- Carries one free front wheel of a robotic mower and lets it swivel endlessly.
- Datum: swivel axis, heights from the ground.
- Above: two plastic bushes, 10 mm bore, with outer faces at 134 and 168 mm.
- Below: a wheel 104 mm across and 46 mm wide, centred under the swivel axis sideways. Its axle is 52 mm high and trails by 24 mm. Its two 10 mm bore bearings lie 9 to 14 mm to one side of the wheel's middle and 2 to 7 mm to the other. The wheel is closed on this second side, with 20.8 mm of depth. An M10 lock nut holds the wheel there. Shims of 1 mm lie under the lower bush and outside both bearings.
- When the mower is lifted, the stem must drop 8 mm and stop. A sensor at 186.5 mm, on the axis, has to notice that by a 6 × 3 mm magnet.
- Worst load at the wheel: 180 N upward with 100 N rearward.
- Wet grass, soil, fertiliser. 120,000 a year.

The wheel is closed on one side, so the stem has to reach it from the other. A single bent rod does this without a welded fork: down the swivel axis, 35 mm sideways, down beside the wheel, and back in as its axle. The upright leg's face clears the wheel by 7 mm.

I take 10 mm stainless 304 throughout, so the same rod fits the bushes and the bearings. The worst section is the cross hole under the lower bush. There 100 × 79.5 + 180 × 24 = 12,300 N mm gives about 130 MPa, below the yield of even soft 304. The hole runs parallel to the wheel's axle, so its mouths lie where this bending is nil.

The axle's M10 thread is cut on the straight rod; then it gets three bends of 14 mm radius. The cross holes are drilled after bending, since two of them begin only 3 and 4 mm from a bend and would be pulled oval. Three 3 mm holes take cross pins: the lower one at the bushes carries the load, the upper one stops the drop at 8 mm, and the third locates the wheel. The magnet's pocket in the top, 6.1 mm across, is drilled last.

The model, in CadQuery:

```python
"""Caster stem."""

import math
import cadquery as cq


def tan(degrees):
    return math.tan(math.radians(degrees))


CASTER_R = 52
TRAIL = 24
STEM_D, STEM_OFFSET, STEM_BEND, STEM_KNEE, STEM_TOP, STEM_END = 10, 35, 14, 112, 185, -20
TOWER_Z0 = 135
TOWER_Z1 = 167
CASTER_BEARINGS, STEM_PIN_D = (9, -7), 3
DROP = 8  # a caster falls so far when the mower is lifted, and its magnet leaves the switch over it

STEM_PATH = [(0, 0, STEM_TOP), (0, 0, STEM_KNEE), (0, STEM_OFFSET, STEM_KNEE), (TRAIL, STEM_OFFSET, CASTER_R), (TRAIL, STEM_END, CASTER_R)]
PIN_OFF = 1 + STEM_PIN_D / 2  # from a face, past a shim or a flange, to the middle of a pin
STEM_PINS, AXLE_PIN = (TOWER_Z0 - 1 - PIN_OFF, TOWER_Z1 + DROP + PIN_OFF), CASTER_BEARINGS[0] + 5 + PIN_OFF  # heights, and a place along the axle
MAGNET_HOLE = (6.1, 3)

d, depth = MAGNET_HOLE
path = cq.Wire.makePolygon([cq.Vector(*p) for p in STEM_PATH]).fillet(STEM_BEND)
stem_pins = (
    cq.Workplane("XZ")
    .pushPoints([(0, z) for z in STEM_PINS])
    .circle(STEM_PIN_D / 2)
    .extrude(7, both=True)
)
axle_pin = (
    cq.Workplane("YZ", origin=(TRAIL, AXLE_PIN, CASTER_R))
    .circle(STEM_PIN_D / 2)
    .extrude(7, both=True)
)
magnet_hole = (
    cq.Workplane("XZ")
    .polyline([(0, STEM_TOP + 1), (d / 2, STEM_TOP + 1), (d / 2, STEM_TOP - depth), (0, STEM_TOP - depth - d / 2 / tan(59))])
    .close()
    .revolve(360, (0, 0), (0, 1))
)
stem = (
    cq.Workplane(cq.Plane(STEM_PATH[0], (1, 0, 0), (0, 0, -1)))
    .circle(STEM_D / 2)
    .sweep(path)
    .cut(stem_pins)
    .cut(axle_pin)
    .cut(magnet_hole)
)

result = stem
```
